The front piston of an air gripper, which closes two jaws by pushing them forward. Heights are from the body's rear end, air vented.

- Bore 25 mm, full size up to 37.6. Above 38.5 there is a slot 12.1 mm wide, across a body 52 mm wide, and a round relief of 26 mm on the axis.
- A 13.94 mm rod slides through the middle, the opposite way.
- Two 7.5 mm steel rollers, 7.4 long, rest on the piston. Their undersides are at 46.07, 19.8 mm either side of the axis, moving out to 21.3 as the piston rises 2.83 mm.
- Behind it, a 20 mm hub with a rubber ring on its end reaches 30.0 and is the open stop.
- The 2 mm air passage at 23.5 must stay clear.
- Seals: lip rings 21 x 25 x 2.8 and 14 x 18 x 2.8 mm.
- Thrust 202 N at 0.6 MPa, half on each roller.
- 2,000 a year.

A round piston has to push two rollers that lie outside its own bore. So it carries a crossbar in the slot, 47.5 mm long, 11.6 wide and 5.7 thick. I turn it as a flange and mill away the sides, which keeps the bar square to the bore.

At the end of the stroke a roller presses 8.8 mm beyond the piston's edge: 101 x 8.8 / 63 mm³ = 14 MPa. Bending is no problem, but the roller's line contact reaches about 270 MPa. That calls for 7075-T6, hard anodised.

The rear face is at 25.5, clear of the air passage. A pocket 21.5 mm wide and 4.5 deep takes the hub and puts the stop at 30.0, so the two pistons nest and save length.

The two seal grooves sit one above the other, since side by side they would leave only 1.5 mm between them. At full stroke the outer groove stops 0.4 mm short of the end of the bore.

The model, in CadQuery:

```python
"""Piston A, the front one. z = 0 is its rear face, 25.5 mm in front of the body's rear end; z points forward."""

from math import cos, radians, sin
import cadquery as cq

OPEN_ANGLE = 15
BODY_W = 52
BORE_D = 25  # H8 once anodised
PIVOT_X = 12.5
PIVOT_Z = 55.5
SIDE_ROLLER_D = 7.5
AXLE_X = 8.5
AXLE_Z = -3.6
PISTON_PLAY = 0.1
GLAND_D = 21  # JIS B 2406 gland P21
ROD_GLAND_D = 18  # JIS B 2406 gland P14
GLAND_W = 3.2
GLAND_LAND = 1.2
EDGE = 0.3  # lead-in chamfer on turned pieces
PISTON_B_Z = 13
PISTON_B_H = 9.5
PISTON_HUB_H = 6
BUMPER_T = 1.5
POCKET_D = 21.5  # takes the hub, with room for the air round it
POCKET_DEPTH = 4.5
ROD_GLAND_Z = 10
BOSS_D = 20
BOSS_FILLET = 9
CARRIER_D = 47.5
CARRIER_W = 11.6
CARRIER_T = 5.7
CARRIER_CUT = 6
ROD_D = 14


def on_jaw(x, z, angle=OPEN_ANGLE):
    """Where a point of the right jaw lies in the product, as x and z."""
    a = radians(angle)
    return PIVOT_X + x * cos(a) + z * sin(a), PIVOT_Z - x * sin(a) + z * cos(a)


ROLLER_X, ROLLER_Z = on_jaw(AXLE_X, AXLE_Z)
PISTON_D = BORE_D - PISTON_PLAY
PISTON_B_L = PISTON_B_H + PISTON_HUB_H
BUMPER_Z = PISTON_B_Z + PISTON_B_L
PISTON_A_Z = BUMPER_Z + BUMPER_T - POCKET_DEPTH
PISTON_A_GLAND_Z = POCKET_DEPTH + GLAND_LAND
PISTON_A_L = round(ROLLER_Z - SIDE_ROLLER_D / 2 - PISTON_A_Z, 2)


def annulus(inner, outer, z, width):
    """A plain ring about the z axis, from z up: the room of a turned groove."""
    return cq.Workplane("XY", origin=(0, 0, z)).circle(outer / 2).circle(inner / 2).extrude(width)


def carrier_bar(z, height):
    """A bar that runs in the jaw slot, with a boss round the rod; its ends lie beyond the turned flange."""
    plane = cq.Workplane("XY", origin=(0, 0, z))
    r = BOSS_D / 2
    return (
        plane.rect(BODY_W, CARRIER_W).extrude(height)
        .union(plane.circle(r).extrude(height))
        .edges("|Z")
        .edges(cq.selectors.BoxSelector((-r, -r, z), (r, r, z + height)))
        .fillet(BOSS_FILLET)
    )


under = PISTON_A_L - CARRIER_T
piston = (
    cq.Workplane("XY")
    .circle(PISTON_D / 2).extrude(under)
    .faces(">Z").workplane().circle(CARRIER_D / 2).extrude(CARRIER_T)
    .faces(">Z").workplane().hole(ROD_D)
    .faces("<Z").workplane().hole(POCKET_D, POCKET_DEPTH)
    .faces("<Z").edges().chamfer(EDGE)
    .faces(">Z").edges().chamfer(EDGE)
    # The rod bore's rim in the pocket floor
    .faces("|Z").faces(">Z[1]").edges(cq.selectors.RadiusNthSelector(0)).chamfer(EDGE)
    .cut(annulus(GLAND_D, BORE_D, PISTON_A_GLAND_Z, GLAND_W))
    .cut(annulus(ROD_D - 1, ROD_GLAND_D, ROD_GLAND_Z, GLAND_W))
)

# The flange is milled down to the carrier
cut_z = PISTON_A_L - CARRIER_CUT
milled = (
    cq.Workplane("XY", origin=(0, 0, cut_z))
    .circle(CARRIER_D).extrude(CARRIER_CUT)
    .cut(carrier_bar(cut_z, CARRIER_CUT))
)

result = piston.cut(milled)
```
